This is the +y half of a pool cleaner's body, which meets its other half at y = 0 and leads water from the floor into two tubes, 37 mm outside and 33.4 mm inside; the datum is the floor under the foot's centre, with z up and x towards the hose. The tubes lie 25.5 mm either side of a line that rises at 45° from (0, 0, 35) and end 122 mm up it, while 103 mm up it a loose 25° wedge, with an apex of 5 mm radius, swings 15° about a y axis to shut each tube in turn; round the foot, a sole's lip and a turning disc of 93.6 mm bore, with a slip ring on each side of the disc, fill z = 11 to 23.2. The wedge is 41.6 mm wide and reaches 72 mm from its axis; a baffle plate of 86.7 mm diameter keeps it in, and snaps into the foot with a 12 mm wide barb on each side, at z = 12.4. A leaf scoop opens into the body's front above the disc, and its strap, 3 mm thick, lies round the body's waist between the two lowest ribs. A bumper strap, 16 × 4.8 mm, runs 55 mm below the tubes' line, and its lower end stands on a fin of the body 53.8 mm up that line. It works in chlorinated water and sun under 0.3 bar of suction and 100 N of pull along the tubes, and 20,000 are needed a year.

Sun and chlorine point to ASA, and the volume to injection moulding. Parting at y = 0 leaves the foot, valve chamber and tube sockets all open to one straight draw, with 0.6° of draft.

The wedge's 25° plus its 15° swing fix the seats as a 40° V. A groove of 5.3 mm radius takes the apex, so no pin has to run in sand. The sockets are 28 mm deep and 37.2 mm in bore, so, with the other half's share, cement has π × 37 × 28 = 3,250 mm² to work on; even 100 N on one tube is only 0.03 MPa.

The foot's neck is 92 mm across, which leaves the disc 1.6 mm of play. A 134 mm flange below it holds the sole and disc; a 110 mm flange closes the groove above at z = 23.4. The lower flange has a chamfer so that soft parts ride over it.

Walls are 2.5 mm, but only 1.1 mm is left in the neck behind the baffle plate's catch. The seam carries a 1.5 mm lip and a 0.35 mm energy director for ultrasonic welding to the other half.

The model, in build123d:

```python
"""Body left."""

import functools
import math
from build123d import *

LEAN, RAKE_Z = 45, 35
RAKE = Location((0, 0, RAKE_Z), (0, 90 - LEAN, 0))
RAKE_SIDE = Plane(RAKE * Location(Plane.XZ))
WALL, DRAFT = 2.5, 0.6
LAP, LAP_PLAY = 1.5, 0.1  # step joint of the welded shells: its lip bottoms as the weld closes, so that the bores come to size
DIRECTOR_W, DIRECTOR_H, DIRECTOR_IN = 0.5, 0.35, 0.8  # energy director of the ultrasonic welds, drawn as moulded, and how far it lies under the skin
TUBE_R, TUBE_WALL, TUBE_X = 18.5, 1.8, 25.5
TUBE_START = 122
TUBE_BORE_R = TUBE_R - TUBE_WALL
SEAT_R = TUBE_R + 0.1  # bore of the sockets
SOCKET_R = 21.25
APEX_AT = 103
APEX = (RAKE * Pos(0, 0, APEX_AT)).position
APEX_SIDE = RAKE_SIDE.shift_origin(APEX)
BODY_MOUTH = 150
UPPER_BARREL = [(136, 45, (45, 8), (33.5, 19.5), 6, 0.7), (119, 47, (44.5, 12.5), (32.5, 21), 5, 0.8), (100, 46.5, (43, 13), (31.5, 21.7), 2, 1), (70, 45, (42, 13), (32.5, 21.7), 2, 1), (36, 44.5, (41.5, 13.5), (34, 21.7), 2, 1), (0, 44.5, (41.5, 14.5), (36, 21.7), 2, 1)]
LOWER_BARREL = [(136, 45, (45, 8), (33.5, 19.5), 6, 0.7), (119, 47, (45.5, 13), (33, 21), 5, 0.8), (100, 47, (45.5, 15), (35, 21.7), 2, 1), (78, 44.5, (43.5, 15), (35, 21.7), 2, 1), (54, 39.5, (38.5, 14), (31, 21), 2, 1), (30, 33, (32, 13), (26, 19), 2, 1)]
FACETS = [[(-6, 102), (-30, 102, 9), (-31.5, 40), (-22, 40)], [(6, 102), (30, 102, 9), (31.5, 62), (22, 62)]]  # a flat on each barrel, beside the panel
FACET_Y = 22.5
PANEL_Y, PANEL_EDGE_R = 24, 1
SEAT_ANGLE, APEX_R, APEX_PLAY = 20, 5, 0.3
PORT_FROM, PORT_TO, PORT_Y = 14, 54, 16.5  # along each seat
RELIEF_W, RELIEF_H = 3, 0.25  # the seam lies in a groove, below the seats and the wedge's bearing
PANEL_FRONT = (-24.5, -11)  # x of the panel's front edge at the foot and at the top
NOSE = [(36, -36, 8), (76.5, -24, 18)]  # z, front and rear of the hood over the scoop's mouth
NOSE_Y, NOSE_LIP_Z = 22.8, 38.5
MOUTH_Y = 20  # half width of the leaf mouth, which also keeps the disc from sucking fast on the floor
SCOOP_KEY = (-39, 2)  # front and half width of the web between the lower ribs that centres the scoop
NECK_R = 46
LOWER_FLANGE = (67, 62, 7.4, 11)  # radius, flat at the front, from z, to z
UPPER_FLANGE = (55, 51, 23.4, 27)
RIB_CENTRE, RIB_T, RIB_Y = (5, -125), 2.4, 29  # the ribs round the waist are arcs about one centre
RIBS = [(201.5, -35, 106, -33, 14), (193, 60, 100, -30, 14), (184, 56, 93.5, -30, 14), (172.5, -42, 81, -40, 14), (166.4, -43, 60, -41, 22)]  # radius, from x, to x, nose, half width of the tip
RIB_TAPER_X = 54
BADGE_R, BADGE_H, BADGE_CORNERS = (176.5, 197), 1.2, [(-5, 76), (13, 46), (48, 42), (62, 72)]
TAB_W = 12
CATCH_Z = 12.4
BARB = 1.2
VALVE_L = 72
BAFFLE_Z = 21.4
STRAP_X, STRAP_W, STRAP_T = 55, 16, 4.8
STRAP_ENDS, STRAP_BENDS = (53.8, 567.8), (94, 524)  # along the tubes' line; the bumper strap's lower end stands on the body's last fin


def sin(angle):
    return math.sin(math.radians(angle))


def cos(angle):
    return math.cos(math.radians(angle))


def tan(angle):
    return math.tan(math.radians(angle))


def outline(plane, *corners):
    """A polygon on a plane; a corner (x, y, r) is rounded."""
    with BuildSketch(plane) as sketch:
        with BuildLine():
            Polyline(*[corner[:2] for corner in corners], close=True)
        make_face()
        for x, y, radius in [corner for corner in corners if len(corner) > 2]:
            fillet(sketch.vertices().sort_by_distance((x, y, 0))[0], radius)
    return Face(sketch.sketch.face().wrapped if sketch.sketch.face().normal_at().dot(plane.z_dir) > 0 else (-sketch.sketch.face()).wrapped)


def box(plane, x0, x1, y0, y1):
    return outline(plane, (x0, y0), (x1, y0), (x1, y1), (x0, y1))


def turned(*corners, at=Location()):
    """A solid of revolution about z, from corners (radius, z)."""
    with BuildPart() as solid:
        revolve(outline(Plane.XZ, *corners), Axis.Z)
    return at * solid.part


def drafted(face, half, draft=DRAFT):
    """A prism that is largest on its sketch, the parting plane, and runs half to each side."""
    plane = Plane(face.face())
    with BuildPart() as solid:
        extrude(plane.location.inverse() * face.face(), half, taper=draft)
        mirror(about=Plane.XY)
    return plane.location * solid.part


def notch(face, half):
    """A cutter that widens from its sketch to each side, so that what it leaves has draft."""
    plane = Plane(face.face())
    with BuildPart() as solid:
        extrude(Pos(0, 0, -half) * plane.location.inverse() * face.face(), half / cos(DRAFT), taper=DRAFT)
        split(bisect_by=Plane.XY, keep=Keep.BOTTOM)
        mirror(about=Plane.XY)
    return plane.location * solid.part


def smooth_section(plane, x0, corners, x1, crispness):
    """A section that is symmetric about x, from x0 to x1, with a curve in each corner. A crispness of 0.55 rounds it fully, 1 hardly."""
    corners = [Vector(corner) for corner in corners]
    stops = [Vector(x0, 0), *[(a + b) / 2 for a, b in zip(corners, corners[1:])], Vector(x1, 0)]
    curves = [(a, a + (corner - a) * k, b + (corner - b) * k, b) for a, corner, b, k in zip(stops, corners, stops[1:], crispness)]
    curves += [[Vector(p.X, -p.Y) for p in points[::-1]] for points in curves[::-1]]
    return plane * Wire([Edge.make_bezier(*points) for points in curves])


def waist_band(inner, outer, front, rear, y=0):
    """Seen from the side: a band between two arcs about the ribs' centre. Those that hold the scoop run level ahead of it."""
    x, z = RIB_CENTRE
    start, edges = max(front, x) if inner < BADGE_R[0] else front, []
    on = lambda radius, at: (at, y, z + math.sqrt(radius ** 2 - (max(at, start) - x) ** 2))
    for radius, way in ((inner, 1), (outer, -1)):
        level = [Edge.make_line(*[on(radius, front), on(radius, start)][::way])] if front < start else []
        arc = Edge.make_three_point_arc(*[on(radius, start), on(radius, (start + rear) / 2), on(radius, rear)][::way])
        end = rear if way > 0 else front
        edges += [*level, arc][::way] + [Edge.make_line(on(radius, end), on(inner + outer - radius, end))]
    return Wire(edges)


def wedge(plane, radius, angle, length):
    """A V with a round apex on the plane's origin, opening along -y."""
    with BuildSketch(plane) as sketch:
        with BuildLine():
            shoulder = Vector(radius * cos(angle), radius * sin(angle))
            end = shoulder + Vector(sin(angle), -cos(angle)) * length
            ThreePointArc(shoulder, (0, radius), (-shoulder.X, shoulder.Y))
            Polyline((-shoulder.X, shoulder.Y), (-end.X, end.Y), end, shoulder)
        make_face()
    return sketch.sketch


def director(path, up):
    """An energy director: a sharp ridge along a closed, flat path, with its base sunk in the face that it stands on."""
    points = []
    for edge in path.order_edges():
        bend = (edge % 0).get_angle(edge % 0.5) + (edge % 0.5).get_angle(edge % 1)
        points += [point for point in edge.positions([k / n for n in [1 + int(math.sqrt(edge.length * bend) / 4)] for k in range(n)]) if not points or (point - points[-1]).length > 1]
    rings = []
    for before, point, after in zip(points[-1:] + points, points, points[1:] + points[:1]):
        arrives, leaves = (point - before).normalized().cross(up), (after - point).normalized().cross(up)
        side = (arrives + leaves) / (1 + arrives.dot(leaves)) * DIRECTOR_W * 0.625
        rings.append([point - side - up * DIRECTOR_H / 4, point + side - up * DIRECTOR_H / 4, point + up * DIRECTOR_H])
    return Solid(Shell([Face(Wire.make_polygon([a[k - 1], a[k], b[k], b[k - 1]])) for a, b in zip(rings[-1:] + rings, rings) for k in range(3)])).fix()


def shell_half(skin, form, room, seam, lip):
    """The half of a hollow body on the seam's +z side: with the lip and the energy director of its step joint, or with the rebate. form(inset) is the body without its ribs."""
    with BuildPart() as half:
        add(skin)
        split(bisect_by=seam)
        add(room, mode=Mode.SUBTRACT)
        section = lambda inset: form(inset) & (seam * Face.make_rect(2000, 2000))
        if lip:
            rims = [face for face in half.faces().filter_by(seam) if abs(seam.to_local_coords(face.center()).Z) < 0.01]
            over_rims = extrude(Pos(seam.z_dir) * Sketch(rims), 2, dir=-seam.z_dir, mode=Mode.PRIVATE)
            extrude((Sketch(rims) & section(WALL / 2 + LAP_PLAY)).faces(), LAP, dir=-seam.z_dir)
            add([director(path, -seam.z_dir) & over_rims for path in section(DIRECTOR_IN).wires()])
        else:
            extrude(section(WALL / 2).faces(), LAP, dir=seam.z_dir, mode=Mode.SUBTRACT)
    return half.part


def barrel(rows, side, inset):
    sections = []
    for at, back, ridge, facet, inner, crisp in rows:
        corners = [Vector(ridge[0] - inset, ridge[1] - inset / 2), Vector(facet[0] - inset / 2, facet[1] - inset), Vector(inner + inset + 0.4, facet[1] - inset)]
        sections.append(smooth_section(Plane(RAKE * Pos(0, 0, at)), side * (back - inset), [(side * c.X, c.Y) for c in corners], side * (inner + inset), [crisp, crisp, crisp - 0.15]))
    return Solid.make_loft(sections)


@functools.cache
def chamber(inset):
    """The V-shaped valve chamber and the duct from it down to the foot."""
    foot_z = UPPER_FLANGE[3] - WALL - inset
    side = wedge(APEX_SIDE, APEX_R + WALL - inset, SEAT_ANGLE, 200) & outline(Plane.XZ, (PANEL_FRONT[0] + inset, foot_z), (100, foot_z), (100, 130), (PANEL_FRONT[1] + inset, 130), (PANEL_FRONT[1] + inset, NOSE[1][0]))
    solid = drafted(side.face(), PANEL_Y - inset)
    panels = solid.faces().sort_by(Axis.Y)
    return solid if inset else solid.fillet(PANEL_EDGE_R, panels[0].edges() + panels[-1].edges())


def flange(radius, flat, z0, z1, lead=0):
    return drafted(box(Plane.XZ, -flat, radius + 2, z0, z1), radius + 2) & turned((0, z0 - 1), *([(radius - lead - 1, z0 - 1), (radius, z0 + lead)] if lead else [(radius, z0 - 1)]), (radius, z1 + 1), (0, z1 + 1))


@functools.cache
def body_ducts(inset):
    """The two barrels that lead from the seats to the sockets."""
    with BuildPart() as ducts:
        add(barrel(UPPER_BARREL, -1, inset))
        add(notch(box(Plane.XZ, -60, 40, -20, NOSE[1][0] - 2 + inset), PANEL_Y), mode=Mode.SUBTRACT)
        add(barrel(LOWER_BARREL, 1, inset))
    return ducts.part


def nose(inset):
    sections = [smooth_section(Plane.XY.offset(z), front + inset, [(front + inset + 0.5, NOSE_Y - inset), (rear, NOSE_Y - inset)], rear, [0.6, 0.6]) for z, front, rear in NOSE]
    return Solid.make_loft(sections, ruled=True) & drafted(box(Plane.XZ, -60, 40, NOSE_LIP_Z + inset, NOSE[1][0] - 1 - 1.2 * inset), PANEL_Y)


def scoop_mouth():
    # A window in the chamber's front wall, under the nose
    return drafted(box(Plane.XZ, PANEL_FRONT[0] - 1, PANEL_FRONT[0] + 8, UPPER_FLANGE[3] + 0.3, NOSE_LIP_Z - 0.3), MOUTH_Y)


def waist_rib(radius, front, rear, nose_x, tip_y):
    """A rib round the body's waist, which runs out as a fin for the strap."""
    bands = []
    for y in (-RIB_Y - 1, 0, RIB_Y + 1):
        loss = abs(y) * tan(DRAFT)
        bands.append(waist_band(radius - RIB_T / 2 + loss, radius + RIB_T / 2 - loss, front + loss, rear - 3 * loss, y))
    side = [(nose_x + 0.5, RIB_Y, RIB_Y - 3), (RIB_TAPER_X, RIB_Y, 8), (rear + 1, tip_y)]
    with BuildPart() as rib:
        add(Solid.make_loft(bands, ruled=True))
        extrude(outline(Plane.XY, (nose_x, 0), *[(x, -y, *r) for x, y, *r in side], *side[::-1]), 100, mode=Mode.INTERSECT)
    return rib.part


def badge_outline(inset):
    with BuildSketch() as sketch:
        with Locations(RIB_CENTRE):
            Circle(BADGE_R[1] - inset)
            Circle(BADGE_R[0] + inset, mode=Mode.SUBTRACT)
        add(outline(Plane.XY, *[(x + way * 1.2 * inset, z) for (x, z), way in zip(BADGE_CORNERS, (1, 1, -1, -1))]), mode=Mode.INTERSECT)
        fillet(sketch.vertices(), 3 - inset)
    return sketch.sketch


def body_strap_slot():
    half = STRAP_T / 2 + 0.2
    return drafted(box(RAKE_SIDE, STRAP_X - half, STRAP_X + half, STRAP_ENDS[0] + 2, STRAP_BENDS[0]), STRAP_W / 2 + 0.3, 1)


@functools.cache
def body_form(inset):
    """The body without its ribs, smaller all round by inset."""
    with BuildPart() as form:
        add(body_ducts(inset))
        add([chamber(inset), nose(inset)])
        radius, low = SOCKET_R - inset, APEX_AT + 8
        for side in (-1, 1):
            add(turned((0, low), (radius - 3, low), (radius, low + 12), (radius, BODY_MOUTH - 0.6), (TUBE_R - 1, BODY_MOUTH + 0.3), (0, BODY_MOUTH + 0.3), at=RAKE * Pos(side * TUBE_X, 0, 0)))
        add(flange(NECK_R - inset, NECK_R + 2, LOWER_FLANGE[2] + 1, UPPER_FLANGE[3] - 0.1 - inset))
    return form.part


@functools.cache
def body_room():
    # The water's way through the body
    with BuildPart() as room:
        add(body_ducts(WALL))
        add(chamber(0), mode=Mode.SUBTRACT)
        for side in (-1, 1):
            axis = RAKE * Pos(side * TUBE_X, 0, 0)
            add(turned((0, TUBE_START - 2), (SEAT_R, TUBE_START - 2), (SEAT_R, BODY_MOUTH - 1.5), (SEAT_R + 1, BODY_MOUTH + 1), (0, BODY_MOUTH + 1), at=axis))  # socket with its lead-in
            add(turned((TUBE_BORE_R, TUBE_START - 0.4), (TUBE_BORE_R, TUBE_START - 1.2), (SOCKET_R, TUBE_START - 4), (SOCKET_R, TUBE_START + 0.55), at=axis), mode=Mode.SUBTRACT)  # stop for the tube
            seat = Plane(APEX_SIDE.location * Rot(0, 0, side * SEAT_ANGLE) * Rot(0, side * 90, 0))
            lean = PORT_Y * tan(3)
            port = outline(seat.offset(APEX_R - 1), (0, -PORT_FROM), (PORT_Y, -PORT_FROM - lean, 9), (PORT_Y, -PORT_TO + lean, 6), (0, -PORT_TO), (-PORT_Y, -PORT_TO + lean, 6), (-PORT_Y, -PORT_FROM - lean, 9))
            extrude(port, WALL + 1.3)
        add([chamber(WALL), nose(WALL)])
        with BuildSketch(APEX_SIDE) as groove:
            Circle(APEX_R + APEX_PLAY)
        add(drafted(groove.sketch, PANEL_Y - WALL))
        add(drafted(wedge(APEX_SIDE.offset(LAP), APEX_R + APEX_PLAY + RELIEF_H, SEAT_ANGLE, VALVE_L + 1).face(), RELIEF_W / 2))
        add(flange(NECK_R - WALL, NECK_R, 0, UPPER_FLANGE[3] - WALL))
        recess = turned((0, CATCH_Z - 0.25), (NECK_R - WALL + BARB + 0.2, CATCH_Z - 0.25), (NECK_R - WALL + BARB + 0.2, CATCH_Z + 5), (0, CATCH_Z + 5))
        add(recess & drafted(box(Plane.XZ, -TAB_W / 2 - 1.5, TAB_W / 2 + 1.5, 0, BAFFLE_Z), NECK_R))  # catches
    return room.part


@functools.cache
def body_skin():
    with BuildPart() as skin:
        add(body_form(0))
        add([flange(*LOWER_FLANGE, lead=1.5), flange(*UPPER_FLANGE)])
        for corners in FACETS:
            facet = extrude(outline(RAKE_SIDE.offset(FACET_Y - 3), *corners), 3, mode=Mode.PRIVATE)
            add([facet, facet.mirror(Plane.XZ)])
        add([waist_rib(*rib) for rib in RIBS])
        add([scoop_mouth(), body_strap_slot()], mode=Mode.SUBTRACT)
        low, high = [RIB_CENTRE[1] + rib[0] for rib in (RIBS[-1], RIBS[-2])]
        add(drafted(box(Plane.XZ, SCOOP_KEY[0], SCOOP_KEY[0] + 6.5, low, high), SCOOP_KEY[1]))
        # Web, cross rib and boss between the sockets
        gap = TUBE_X - TUBE_R - 1
        add(drafted(box(RAKE_SIDE, -gap, gap, BODY_MOUTH - 21, BODY_MOUTH - 3), WALL / 2 + 0.3))
        add(drafted(box(RAKE_SIDE, -12, 12, APEX_AT + 9, APEX_AT + 11.4), 16))
        with BuildSketch(APEX_SIDE) as boss:
            with Locations((0, 10.2)):
                Circle(2.2)
        add(drafted(boss.sketch, 18))
        with BuildSketch(Plane.XZ.offset(PANEL_Y - 0.5)) as badge:  # frame of the badge
            add(badge_outline(0))
            add(badge_outline(1.8), mode=Mode.SUBTRACT)
        frame = extrude(badge.sketch, BADGE_H + 0.5, dir=(0, -1, 0))
        add(frame.mirror(Plane.XZ))
    return skin.part


with BuildPart() as body:
    add(shell_half(body_skin(), body_form, body_room(), Plane.XZ.reverse(), lip=True))

result = body.part
```
